- Holds the output bearing and gears of a hip or knee drive in a running humanoid robot; 48 a year. Dusty, outdoors.
- Datum: the face that bears on the robot's link, z = 0, output side positive.
- Link: bore 96, 10 deep; twelve M5 screws on a 110 circle, from 15 degrees every 30, reaching 9 mm behind the datum; one 4 mm dowel on that circle at 0 degrees.
- Output bearing 60 x 90 x 13, from z = 3 to -10. Shaft seal 82 outside, 4 wide, front at z = 9.5.
- Ring gear 90 outside, z = -10 to -29, with lugs of 5.1 on a 90 circle at 0, 90, 180 and 270 degrees, 14 long from its rear.
- Rear plate: 90 spigot to z = -29, flange from z = -31. Four M4 tie screws on 110, at 45 degrees and every 90, with tips at z = -20.5, must clamp gear and bearing. Flange sealant shuts the joint between plate and housing.
- 200 N m peak at the output, 20:1. Room: 122 diameter.

Bearing, ring gear and rear spigot all measure 90 mm, so one straight bore takes the three and keeps them in line. That makes it a lathe part, in 7075-T6 because the wall round the bearing's front is only 3 mm. The bearing stops against a lip of 80 mm bore, and the seal sits in front of it.

The body ends at z = -30.5, half a millimetre short of the plate's flange, so the tie screws squeeze gear and bearing and not the housing. Four milled half-round grooves take the lugs. The gear's reaction is 190 N m, or 190 / (4 x 0.045) = 1.06 kN a lug, about 30 MPa on the groove.

Behind the M5 holes, the 15 mm wall is needed in full only at the tie screws and the lugs. Between them I mill eight curved pockets, 10.5 wide and 16 deep from the rear. They leave 2.5 mm inside and 2 mm outside, and stop 1.5 mm short of the depth of the M5 holes.

CAD program (FreeCAD, mm):

```python
"""Large gear housing."""

import math
import FreeCAD as App
import Part
from FreeCAD import Vector

PITCH = {2.5: 0.45, 3: 0.5, 4: 0.7, 5: 0.8, 6: 1, 8: 1.25}
TAP_SPARE = 4  # pitches of hole beyond a screw's tip
NOSE_PLAY = 0.1
PRESS = 0.02
DOWEL = 4
DOWEL_SUNK = 6
DOWEL_TIGHT = DOWEL - PRESS
LEAD_IN = 0.5
CLAMP_GAP = 0.5
SPIGOT = 2
PLATE_FLANGE = 2
COVER_RIM = 2.5
LUG_D = 5.2
BOARD_ROOM = 7.5
TIE_ANGLES = (45, 135, 225, 315)
LUG_ANGLES = (0, 90, 180, 270)
UP = Vector(0, 0, 1)
DOWN = Vector(0, 0, -1)


class LARGE:
    """A drive's sizes, with the depths of its stack behind the shoulder."""
    d, nose, nose_h = 120, 96, 10
    bolts, bolt, bolt_circle, bolt_l, grip, clock = 12, 5, 110, 14, 5, 0
    seal = (82, 4)
    roller = (60, 90, 13)
    setback, ring, gear_h = -3, 90, 19
    stator, winding = (102, 77, 18), 2.5
    tie, tie_l = 4, 45

    roller_end = setback + roller[2]
    gear_end = roller_end + gear_h
    housing_end = gear_end + SPIGOT - CLAMP_GAP
    plate_end = gear_end + SPIGOT + PLATE_FLANGE
    stack_start = plate_end + 2 + winding
    stack_end = stack_start + stator[2]
    board_back = stack_end + BOARD_ROOM


def polar(diameter, angles):
    return [(diameter / 2 * math.cos(math.radians(a)), diameter / 2 * math.sin(math.radians(a))) for a in angles]


def bolt_circle(diameter, count):
    return polar(diameter, [(k + 0.5) * 360 / count for k in range(count)])


def sink(z, direction, spots, diameter, depth):
    """Flat-bottomed holes from the height z, along the direction."""
    return [Part.makeCylinder(diameter / 2, depth, Vector(x, y, z), direction) for x, y in spots]


def tapped(z, direction, spots, size, engaged):
    return sink(z, direction, spots, size, math.ceil(engaged + TAP_SPARE * PITCH[size]))


def wall_pockets(z, diameter, width, margin, depth):
    """Eight curved pockets in a housing's wall, between its screws and lugs; margins in degrees."""
    pockets = []
    for k in range(8):
        start, end = 45 * k + margin, 45 * (k + 1) - margin
        middle = (start + end) / 2
        outer = [Vector(x, y, z) for x, y in polar(diameter + width, (start, middle, end))]
        inner = [Vector(x, y, z) for x, y in polar(diameter - width, (end, middle, start))]
        start_tip = Vector(*polar(diameter, [start])[0], z) + Vector(*polar(width, [start - 90])[0], 0)
        end_tip = Vector(*polar(diameter, [end])[0], z) + Vector(*polar(width, [end + 90])[0], 0)
        slot = Part.Wire([
            Part.Arc(*outer).toShape(),
            Part.Arc(outer[-1], end_tip, inner[0]).toShape(),
            Part.Arc(*inner).toShape(),
            Part.Arc(inner[-1], start_tip, outer[0]).toShape(),
        ])
        pockets.append(Part.Face(slot).extrude(UP * depth))
    return pockets


def turned(*points):
    """Revolves the half section (diameter, z), or (diameter, z, chamfer) at a chamfered corner, about z."""
    corners = []
    for before, (d, z, *cut), after in zip(points[-1:] + points[:-1], points, points[1:] + points[:1]):
        here = Vector(d / 2, 0, z)
        if cut:
            corners += [here + (Vector(p[0] / 2, 0, p[1]) - here).normalize() * cut[0] for p in (before, after)]
        else:
            corners.append(here)
    profile = Part.Face(Part.makePolygon(corners + corners[:1]))
    return profile.revolve(Vector(0, 0, 0), UP, 360)


def lug_depth(s):
    return min(s.gear_h - CLAMP_GAP, 16)


s = LARGE

seal_floor = s.nose_h - LEAD_IN - s.seal[1]
part = turned((s.nose - NOSE_PLAY, s.nose_h, LEAD_IN), (s.nose - NOSE_PLAY, 0), (s.d, 0, LEAD_IN), (s.d, -s.housing_end, LEAD_IN),
              (s.ring, -s.housing_end, LEAD_IN), (s.roller[1], -s.setback),
              (s.seal[0] - 2, -s.setback), (s.seal[0] - 2, seal_floor), (s.seal[0], seal_floor), (s.seal[0], s.nose_h, LEAD_IN))

back = -s.housing_end
cuts = sink(back, UP, polar(s.ring, LUG_ANGLES), LUG_D, lug_depth(s))
cuts += tapped(0, DOWN, bolt_circle(s.bolt_circle, s.bolts), s.bolt, s.bolt_l - s.grip)
cuts += sink(0, DOWN, polar(s.bolt_circle, [s.clock]), DOWEL_TIGHT, DOWEL_SUNK + 1)
cuts += tapped(back, UP, polar(s.bolt_circle, TIE_ANGLES), s.tie, s.tie_l - (s.board_back + COVER_RIM - s.housing_end))
clear_of_screws = s.housing_end - (s.bolt_l - s.grip) - 5.5
cuts += wall_pockets(back, (s.d + s.ring) / 2 + 0.5, max((s.d - s.ring) / 2 - 4.5, 3.5), 10, min(lug_depth(s), clear_of_screws))

result = part.cut(cuts)
Part.show(result)
```
